This link carries a welding robot's wrist; 100 are needed a year. Its root is held by eight M6 on a 143 mm circle, centred on a 76 mm spigot and clocked by a 6 mm dowel 71 mm above the axis. The wrist axis lies across, 651 mm from the root face. The wrist body, 92 mm in diameter, swings there ±130° between a reducer on the right (63 mm pilot, 79 mm flange) and a 72 mm bearing on the left. Two motors, 40 mm square and 96 mm long, lie across inside, 50 mm above the axis and 355 and 305 mm behind the wrist. Each drives a belt on one side, under a separate cover whose seam is 66 mm from the middle. Each motor sits on a plate, 82 by 44 mm and 4 mm thick, which four M4 hold and which slides to tension the belt. Motor cables enter through the root, and a clip with an M6 stud holds them inside the left wall, 267 mm from the root face. Pins of 5 mm set the zeros of both joints: one 75 mm below the axis at the root, one in the left cheek 42 mm ahead of the wrist axis. Hitting a hard stop at full speed brings about 1.4 kN m at the root. Spatter is always present.

The link is a tube at the root, a box round the motors and a fork at the tip. I sand-cast it in A356, with one core for the room and one for the fork, and have it heat treated to T6 before machining. The room's core reaches 543 mm past the root face, too far for a print at the root alone. So it also gets a print through each motor window, at most 42 by 91 mm, which leaves 3 mm to mill all round.

The tube is about 110 mm across with walls of about 7 mm. Its section modulus is roughly 80,000 mm³, so 1.4 kN m gives about 18 MPa. The thickness serves casting and stiffness rather than strength.

The fork's gap is 96 mm, 2 mm clear of the wrist on each side, and leaves cheeks 18 mm thick for the seats. Both seats are bored in line, because the wrist turns on both.

Each cheek has a milled bay and a window through which its motor goes in. The root flange is 160 mm across and relieved behind for the screw heads. The dowel's slot is radial, so only the spigot centres the link.

CAD program (CadQuery, mm):

```python
"""Forearm. x runs along the link: the root face is at x = 209, the wrist axis at x = 860. y points left, z up.
J4 turns the link at its root, J5 swings the wrist, J6 turns the tool."""

import math
import cadquery as cq

DRAFT = 1.5  # degrees, on all patterns
SLOPE = math.tan(math.radians(DRAFT))
STOCK = 3  # on cast faces that are machined
FIT = 0.04  # half of it goes onto the dowel's slot and the bearing's seat
LEAD = 0.5  # lead-in chamfer
CLOCKING_DOWEL = (6, 12)  # ISO 2338
PIN_TRAVEL = 1  # of the dowel, along its slot
ZERO_PIN = 5

FOREARM_LENGTH = 860
J4_ZERO, ROOT_DOWEL = -75, 71  # above the forearm's axis
ROOT_X, ROOT_D = (209, 221), 160
FOREARM_ROWS = [(215, -56, 56, -56, 56, 2.4), (290, -52, 58, -55, 55, 3.5), (405, -50, 62, -56, 56, 4), (445, -50, 94, -82, 82, 5), (475, -50, 95, -86, 86, 5), (550, -48, 92, -86, 86, 5),
                (610, -30, 85, -86, 86, 5), (705, -18, 71, -86, 86, 5), (780, -28, 61, -86, 86, 5), (912, -52, 52, -86, 86, 5)]
FOREARM_ROOM_ROWS = [(180, -35, 35, -35, 35, 2), (225, -35, 35, -35, 35, 2), (260, -46, 50, -48, 48, 3), (405, -43, 55, -48, 48, 4), (460, -42, 84, -47, 47, 5), (550, -40, 84, -47, 47, 6),
                     (610, -23, 77, -48, 48, 5), (650, -16, 72, -56, 56, 5), (716, -10, 62, -54, 54, 5), (738, -12, 48, -47, 47, 4), (752, -12, 8, -44, 44, 4)]
FORK_RADIUS, FORK_GAP = 52, 96
FORK_SLOT = [(786, -75), (940, -75), (940, 95), (726, 95)]
CHEEK_Y, BAY_Y = 66, 54  # the covers' seam; the floor of the motor bays
BAY = ((461, 600), (-28, 74))
BAY_STEP = (581, -24)  # x, z: the bay's lower edge steps up where the skin rises under it
ROOT_GRIP = ROOT_X[1] - ROOT_X[0] - 1
WRIST_MOTOR_X, WRIST_MOTOR_Z = {-1: 505, 1: 555}, 50  # J5 in the right cheek, J6 in the left
FOREARM_POST = (476, 47, -14)
COVER_X, COVER_SPOTS = 440, [(453, 68), (453, -22), (625, 66), (625, -12), (790, 42), (790, -16)]
J5_ZERO = 42
BEARING_6811 = (55, 72, 9)
CHEEK_WELLS = [*((x, z, d, 60) for x, d in ((451, 17), (618, 26), (700, 26)) for z in (8, 44)), (792, 13, 32, 58)]  # x, z, diameter, floor: under the covers, for the bolts that hold the casting on the machine


def contour(x, z0, z1, y0, y1, n, slope):
    """The outline across X at x: z0 to z1 high at y = 0, y0 to y1 wide; n is 2 for an ellipse, 6 for nearly square.
    Both halves lean in from y = 0 by slope, the foundry's draft."""
    z, half, edges = (z0 + z1) / 2, (z1 - z0) / 2, []
    turns = [k * math.pi / 400 for k in range(401)]
    rise = [abs(math.sin(t)) ** (2 / n) if 0 < k < 400 else 0 for k, t in enumerate(turns)]
    for wide in (y0, y1):
        lean = min(slope * abs(wide), 0.6 * half)
        fine = [cq.Vector(x, wide * r, z + (half - lean * r) * math.copysign(abs(math.cos(t)) ** (2 / n), math.cos(t))) for t, r in zip(turns, rise)]
        run = [0]
        for a, b in zip(fine, fine[1:]):
            run.append(run[-1] + (b - a).Length)
        points = [fine[0]]
        for k in range(1, 12):
            s = run[-1] * k / 12
            i = sum(r <= s for r in run) - 1
            points.append(fine[i] + (fine[i + 1] - fine[i]) * ((s - run[i]) / (run[i + 1] - run[i])))
        points.append(fine[-1])
        ways = [cq.Vector(0, way * wide, -lean).normalized() * (run[-1] / 12) for way in (1, -1)]
        edges.append(cq.Edge.makeSpline(points, tangents=ways, parameters=list(range(13)), scale=False))
    return cq.Wire.assembleEdges(edges)


def barrel(row, depth):
    """Rows that close an end as a barrel about Y, which narrows at its tip for draft."""
    x, z0, z1, y0, y1, n = row
    z, rows = (z0 + z1) / 2, []
    for f in (0.12, 0.2, 0.3, 0.4, 0.5, 0.6, 0.7, 0.8, 0.87, 0.93, 0.97, 0.99, 1):
        fy = 1 - (1 - f) ** 4 * 1.3
        rows.append((x + depth * (1 - math.sqrt(1 - f * f)), z + (z0 - z) * f, z + (z1 - z) * f, y0 * fy, y1 * fy, n))
    return rows


def even(rows):
    """Rows at even steps, on curves that pass through the given ones and never overshoot them."""
    steps = [math.hypot(b[0] - a[0], max(abs(v - u) for u, v in zip(a[1:5], b[1:5]))) for a, b in zip(rows, rows[1:])]
    rates = [[(v - u) / h for u, v in zip(a, b)] for a, b, h in zip(rows, rows[1:], steps)]
    slopes = [rates[0], *([2 * p * q / (p + q) if p * q > 0 else 0 for p, q in zip(a, b)] for a, b in zip(rates, rates[1:])), rates[-1]]
    out, count = [], min(max(round(sum(steps) / 15), 8), 44)
    for i in range(count):
        s, k = i * sum(steps) / (count - 1), 0
        while k < len(steps) - 1 and s > steps[k]:
            s, k = s - steps[k], k + 1
        t, h = s / steps[k], steps[k]
        out.append([(1 + 2 * t) * (1 - t) ** 2 * a + t * (1 - t) ** 2 * h * p + t * t * (3 - 2 * t) * b + t * t * (t - 1) * h * q
                    for a, b, p, q in zip(rows[k], rows[k + 1], slopes[k], slopes[k + 1])])
    return out


def sculpt(rows, end=0):
    """A smooth solid along X through rows (x, z0, z1, y0, y1, fullness), drafted both ways from the parting at y = 0.
    end: the radius of a barrel that closes that end; 0 cuts it square."""
    rows = even(rows[:-1] + (barrel(rows[-1], -end)[::-1] if end else rows[-1:]))
    near = [(rows[max(k - 1, 0)], rows[min(k + 1, len(rows) - 1)]) for k in range(len(rows))]
    steep = [min(math.hypot(1, max(abs(b[1] - a[1]), abs(b[2] - a[2])) / (b[0] - a[0])), 4) for a, b in near]
    return cq.Workplane(obj=cq.Solid.makeLoft([contour(*r, SLOPE * s) for r, s in zip(rows, steep)]))


def pocket(xs, zs, floor, top, radius):
    """A milled pocket in the left cheek, from y = floor out to y = top."""
    return (
        cq.Workplane("XZ", origin=(sum(xs) / 2, floor, sum(zs) / 2))
        .rect(xs[1] - xs[0], zs[1] - zs[0])
        .extrude(floor - top)
        .edges("|Y")
        .fillet(radius)
    )


def drilled(x, y, z, d, depth):
    """A hole in the left cheek, from y inward."""
    return cq.Workplane("XZ", origin=(x, y, z)).circle(d / 2).extrude(depth)


def turned(outline, x=0, y=0, z=0):
    """The solid that an outline of (radius, y) sweeps about an axis along Y."""
    return cq.Workplane("XY", origin=(x, y, z)).polyline(outline).close().revolve(360, (0, 0, 0), (0, 1, 0))


def cheek_cuts():
    """The cover's seat, the motor bay, the wells and the screw holes that both cheeks share, on the left."""
    ((back, front), (low, high)), (step, raised) = BAY, BAY_STEP
    cuts = (
        pocket((COVER_X, COVER_X + 55), (-65, 110), CHEEK_Y, CHEEK_Y + 22, 12)
        .union(pocket((COVER_X + 30, 925), (-62, 105), CHEEK_Y, CHEEK_Y + 22, 12))
        .union(pocket((back, step), (low, high), BAY_Y, CHEEK_Y, 6))
        .union(pocket((step - 15, front), (raised, high), BAY_Y, CHEEK_Y, 6))
    )
    # M4 cover screws, 9 deep, with their tap drill
    core, deep = 3.3 / 2, 10.4
    for x, z in COVER_SPOTS:
        cuts = cuts.union(turned([(0, 0), (2, 0), (2, -9), (core, -9), (core, -deep), (0, -deep - 0.6 * core)], x, CHEEK_Y, z))
    for x, z, d, floor in CHEEK_WELLS:
        well = cq.Solid.makeCone(d / 2 - 1, d / 2, 90 - floor, cq.Vector(x, floor, z), cq.Vector(0, 1, 0))
        cuts = cuts.union(cq.Workplane(obj=well).edges("<Y").fillet(2)).union(drilled(x, floor, z, 8, 16))
    return cuts


def motor_cuts(x):
    """The window under a wrist motor and the M4 threads for its plate, on the left."""
    window = pocket((x - 24, x + 24), (BAY[1][0] + 2, WRIST_MOTOR_Z + 21.5), 30, BAY_Y, 5.5)
    screws = cq.Workplane("XZ", origin=(x, BAY_Y, WRIST_MOTOR_Z)).rarray(66, 22, 2, 2).circle(2).extrude(10)
    return window.union(screws)


def forearm_skin():
    back, front = ROOT_X
    flange = (
        cq.Workplane("XY")
        .polyline([(back - STOCK - 2, 0), (back - STOCK + 1, ROOT_D / 2), (front, ROOT_D / 2), (front + 3, 0)])
        .close()
        .revolve(360, (0, 0, 0), (1, 0, 0))
        .edges("%CIRCLE")
        .edges(">X")
        .fillet(2)
    )
    return sculpt(FOREARM_ROWS, end=FORK_RADIUS).union(flange)


def fork_slot():
    """The cored gap between the cheeks, with its print."""
    return (
        cq.Workplane("XZ")
        .polyline(FORK_SLOT)
        .close()
        .extrude(FORK_GAP / 2, taper=2)
        .faces("<Y")
        .edges("<X")
        .fillet(14)
        .mirror("XZ", union=True)
    )


def fork_seats():
    """Bored in line; the bearing's outer ring floats in the second."""
    pilot, flange, bearing = 63 / 2, 81 / 2, (BEARING_6811[1] + FIT / 2) / 2
    j5 = turned([(0, -47), (pilot, -47), (pilot, LEAD - BAY_Y), (pilot + LEAD, -BAY_Y), (flange, -BAY_Y),
                 (flange, LEAD - CHEEK_Y), (flange + LEAD, -CHEEK_Y), (0, -CHEEK_Y)], FOREARM_LENGTH)
    cross = turned([(0, 47), (bearing, 47), (bearing, CHEEK_Y - LEAD), (bearing + LEAD, CHEEK_Y), (0, CHEEK_Y)], FOREARM_LENGTH)
    case_screws = cq.Workplane("XZ", origin=(FOREARM_LENGTH, -BAY_Y, 0)).polarArray(71 / 2, 22.5, 360, 8).circle(1.5).extrude(-6)
    return j5.union(case_screws).union(cross)


def root_cuts():
    """The machined root face, its seat, and the holes through the flange."""
    back = ROOT_X[0]
    face = cq.Workplane("YZ", origin=(back, 0, 0))
    bore = (
        cq.Workplane("XY")
        .polyline([(back + 5, 0), (back + 5, 38), (back + LEAD, 38), (back, 38 + LEAD), (back, 0)])
        .close()
        .revolve(360, (0, 0, 0), (1, 0, 0))
    )
    return (
        face.rect(170, 170)
        .extrude(-2 * STOCK)
        .union(bore)
        .union(face.polarArray(143 / 2, 22.5, 360, 8).circle(6.6 / 2).extrude(ROOT_GRIP))
        .union(face.pushPoints([(0, J4_ZERO)]).circle(ZERO_PIN / 2).extrude(ROOT_GRIP))
        # the spigot places the piece, and the slot clocks it
        .union(face.pushPoints([(0, ROOT_DOWEL)]).slot2D(CLOCKING_DOWEL[0] + PIN_TRAVEL, CLOCKING_DOWEL[0] + FIT / 2, 90).extrude(ROOT_GRIP))
    )


# what a disc cutter leaves, facing the flange for the screws' heads
root_relief = cq.Workplane("YZ", origin=(ROOT_X[1] - 1, 0, 0)).circle(ROOT_D / 2 + 1).circle(126 / 2).extrude(6)

cheek = cheek_cuts()
right = motor_cuts(WRIST_MOTOR_X[-1]).union(pocket((BAY[0][0] + 2, 500), (BAY[1][0] + 2, 20), 30, BAY_Y, 5.5))
post = drilled(*FOREARM_POST, 18, 8).union(drilled(*FOREARM_POST, 6, -7))

forearm = (
    forearm_skin()
    .cut(sculpt(FOREARM_ROOM_ROWS))
    .cut(fork_slot())
    .cut(root_relief)
    .cut(cheek)
    .cut(cheek.mirror("XZ"))
    .cut(motor_cuts(WRIST_MOTOR_X[1]))
    .cut(right.mirror("XZ"))
    .cut(fork_seats())
    .cut(post)
    .cut(drilled(FOREARM_LENGTH + J5_ZERO, CHEEK_Y, 0, ZERO_PIN, CHEEK_Y - FORK_GAP / 2))
    .cut(root_cuts())
)

result = forearm
```
